A small servo motor drives a robot's wrist by a toothed belt, and the belt has to be tensioned by shifting the motor. Design what the motor is mounted on. Datum: the motor's axis; x points along the belt.

- Motor: 40 mm square, spigot 30 mm and 2.5 high, four M4 holes on 46 mm at 45°, flange 5 mm thick.
- It hangs through a window in the forearm's wall, from x = -27.5 to 22.5 and 45 mm high. The wall has four M4 threads at (±32, ±12).
- The wall is the floor of a pocket 56 mm high, which ends at x = -40 with 14 mm corner radii. The pulley starts 14.5 mm above this floor. The belt, 9 mm wide, starts 16.25 mm above it; its two strands run toward +x, each between 11.7 (tips of the teeth) and 15.4 mm from the x axis.

Shift needed: 1.5 mm either way. The belt pulls with about 110 N at peak. 300 a year.

The motor must slide 3 mm in all and then stay put under 110 N. A flat plate with slots does it: four slots, 4.5 mm wide, let it move ±1.5 mm over the M4 screws. Even at a modest 2 kN each, the screws hold 4 × 2 × 0.15 = 1.2 kN by friction.

It is milled from 6061-T6. Slots, threads and the 30 mm bore come from one clamping, so the motor sits true to the slots.

At 76 × 45 mm it bears on the wall at both ends of the window. Shifted fully back it ends at x = -39.5, still 0.5 mm from the pocket's end. The 8 mm corners then pass inside the pocket's radii.

A thickness of 5 mm gives the motor's M4 screws seven turns of thread. With their 4 mm heads, the fixing screws end 9 mm above the floor, 5.5 mm below the pulley.

The two front screws lie under the belt, though: they stand at y = ±12, and its teeth reach in to ±11.7. A straight key can't get down to them once the belt is on. They need a 3 mm ball-end key, leaned about 20° in between the strands.

The model, in FreeCAD:

```python
"""Bend motor plate."""

import math
import FreeCAD as App
import Part
from FreeCAD import Vector


def polar(r, angle):
    return r * math.cos(math.radians(angle)), r * math.sin(math.radians(angle))


def ring(pcd, count, first=0):
    return tuple(polar(pcd / 2, first + k * 360 / count) for k in range(count))


def pairs(*spots):
    """Each spot and its twin across the y axis."""
    return [(side * x, y) for x, y in spots for side in (1, -1)]


def corners(x, y):
    return pairs((x, y), (x, -y))


LEAD = 0.5  # lead-in chamfer
WRIST_MOTOR_SPIGOT = 30
WRIST_MOTOR_BOLT, WRIST_MOTOR_SPOTS = 4, ring(46, 4, 45)
SLIDE, SLIDE_CORNER, SLIDE_T, SLIDE_TRAVEL = (76, 45), 8, 5, 3  # the bend motor's plate
SLIDE_CLEARANCE, SLIDE_SPOTS = 4.5, corners(32, 12)


def slot(x, y, travel, d, height):
    """A slot along x, centred on (x, y); travel is between the centres of its ends."""
    h, r = travel / 2, d / 2
    a, b = Vector(x - h, y - r, 0), Vector(x + h, y - r, 0)
    c, e = Vector(x + h, y + r, 0), Vector(x - h, y + r, 0)
    wire = Part.Wire([
        Part.LineSegment(a, b).toShape(),
        Part.Arc(b, Vector(x + h + r, y, 0), c).toShape(),
        Part.LineSegment(c, e).toShape(),
        Part.Arc(e, Vector(x - h - r, y, 0), a).toShape(),
    ])
    return Part.Face(wire).extrude(Vector(0, 0, height))


length, width = SLIDE
plate = Part.makeBox(length, width, SLIDE_T, Vector(-length / 2, -width / 2, 0))
upright = [e for e in plate.Edges if e.BoundBox.ZLength > SLIDE_T / 2]
plate = plate.makeFillet(SLIDE_CORNER, upright)

for x, y in SLIDE_SPOTS:
    plate = plate.cut(slot(x, y, SLIDE_TRAVEL, SLIDE_CLEARANCE, SLIDE_T))

spigot_r = WRIST_MOTOR_SPIGOT / 2
plate = plate.cut(Part.makeCylinder(spigot_r, SLIDE_T))
plate = plate.cut(Part.makeCone(spigot_r + LEAD, spigot_r, LEAD))

for x, y in WRIST_MOTOR_SPOTS:
    plate = plate.cut(Part.makeCylinder(WRIST_MOTOR_BOLT / 2, SLIDE_T, Vector(x, y, 0)))

result = plate.removeSplitter()
Part.show(result)
```
